If the motor of an exoskeleton's knee runs on, something solid has to halt the shank at each end of its travel. There are two such stops to a leg, so four a year.

Each one stands on the flat face of a 10 mm aluminium plate, at an M8 thread. The shank is an aluminium bar that sweeps past parallel to the plate, between 6 and 20 mm from its face. At the end of travel its straight edge must be 9 mm from the thread's axis, and the contact is 38 mm from the knee axis along the shank. The motor can push with 123 N m. A cover's edge passes 12 mm from the thread's axis. Sweat and cleaning fluid will reach the part.

A round stop needs no aligning: whichever way it is turned, its side is nominally 9 mm from the thread's axis. That sets the diameter at 18 mm and leaves 3 mm to the cover. The bore's play round the screw can shift it by 0.5 mm, which is 0.8 degrees at the knee. It is turned and parted off 303 stainless bar, which machines freely and stands up to sweat without a coating.

The length is 16 mm. It overlaps the shank from 6 to 16 mm above the plate. The chamfer takes 0.5 mm of that, so 9.5 mm of edge shares the load.

The push is 123 / 0.038 = 3.2 kN, about 11 mm above the plate, and tries to tip the stop with some 35 N m. Through the 9 mm bore an M8 screw clamps it flat. At 15 kN the joint holds about 42 N m before its edge begins to lift. Friction holds only some 2.3 kN, so at the full push the stop may slide until it leans on the screw: 0.5 mm if it was centred, 1 mm at worst.

Only the outer end is chamfered. The end on the plate keeps its full width against tipping.

The model, in CadQuery:

```python
"""Knee stop."""

import cadquery as cq

CLEAR = {3: 3.4, 4: 4.5, 5: 5.5, 6: 6.6, 8: 9}
LEAD_IN = 0.5
KNEE_STOP_D = 18
KNEE_STOP_L = 16
KNEE_STOP_SCREW = 8


def make_knee_stop():
    """The shank meets one when the knee is straight, and one when it is fully bent. z = 0 is the outer end; the plate is at z = 16."""
    return (
        cq.Workplane("XY")
        .circle(KNEE_STOP_D / 2)
        .extrude(KNEE_STOP_L)
        .faces("<Z")
        .edges()
        .chamfer(LEAD_IN)
        .faces(">Z")
        .workplane()
        .hole(CLEAR[KNEE_STOP_SCREW])
    )


result = make_knee_stop()
```
